Two of these carry the handle of an enamelled kettle without piercing it, so 60,000 are needed a year. Each is fixed to a steel wall 0.8 mm thick that bulges with a radius of 76 mm, before the vessel is fired at about 800 °C, and must give a level M4 cross screw a thread 9 mm above the wall, in a nut 8 mm across and 5 mm long; the handle's pocket drops over it from above, is 12.6 mm wide across the handle, with a 3 mm chamfer at its mouth to clear the welds, and bears on a flat face square to the screw, 5 mm from the handle's middle plane. The load is 50 N straight up, which is 42° off square to the wall at one bracket and 46° at the other, plus the twisting of a hand that pours.

A plain angle does this: a foot to weld to the wall and an ear to take the screw. I make it from 2 mm low-carbon steel, which welds to the vessel and goes through the enamelling furnace with it. At 60,000 a year a progressive die pierces, cuts and bends it in one pass.

The foot is 12 mm long, which fits the 12.6 mm pocket, and 10 mm wide, so it sits close on the bulging wall. Its two ends are open for weld fillets.

The ear's outer face is the one the handle bears on. Its end is rounded about the 4.5 mm screw hole. The nut goes behind it and stays 3 mm clear of the foot. The inside bend radius is 1 mm, and the bend ends well short of the hole.

At the hole 5.5 by 2 mm of steel is left, so 50 N gives about 5 MPa. The load bends the ear too, most at the 42° bracket. There 37 N pulls square to the wall, in the handle's middle plane, 4 mm to the side of the ear's middle, which gives 22 MPa at the ear's 10 by 2 mm root. The 33 N along the wall, 6 mm above the root, adds 6 MPa, and with the straight pull of 2 MPa the root sees about 30 MPa. The wall under the weld is the weaker place.

The model, in CadQuery:

```python
"""Bracket. An angle: its foot is welded to the body, its ear carries a weld nut."""

import cadquery as cq

BRACKET_T, BRACKET_W, BRACKET_FOOT, BRACKET_BEND_R = 2, 10, 12, 1
EAR_Y, EAR_HOLE_Z, EAR_HOLE_D = 5, 9, 4.5

bend = BRACKET_BEND_R + BRACKET_T
ear_plane = cq.Workplane("XZ", origin=(0, EAR_Y, EAR_HOLE_Z))

bracket = (
    cq.Workplane("YZ")
    .moveTo(EAR_Y - BRACKET_FOOT, 0)
    .lineTo(EAR_Y - bend, 0)
    .tangentArcPoint((EAR_Y, bend), relative=False)
    .lineTo(EAR_Y, EAR_HOLE_Z)
    .lineTo(EAR_Y - BRACKET_T, EAR_HOLE_Z)
    .lineTo(EAR_Y - BRACKET_T, bend)
    .tangentArcPoint((EAR_Y - bend, BRACKET_T), relative=False)
    .lineTo(EAR_Y - BRACKET_FOOT, BRACKET_T)
    .close()
    .extrude(BRACKET_W / 2, both=True)
    .copyWorkplane(ear_plane)
    .circle(BRACKET_W / 2)
    .extrude(BRACKET_T)
    .copyWorkplane(ear_plane)
    .circle(EAR_HOLE_D / 2)
    .cutBlind(BRACKET_T)
)

result = bracket
```
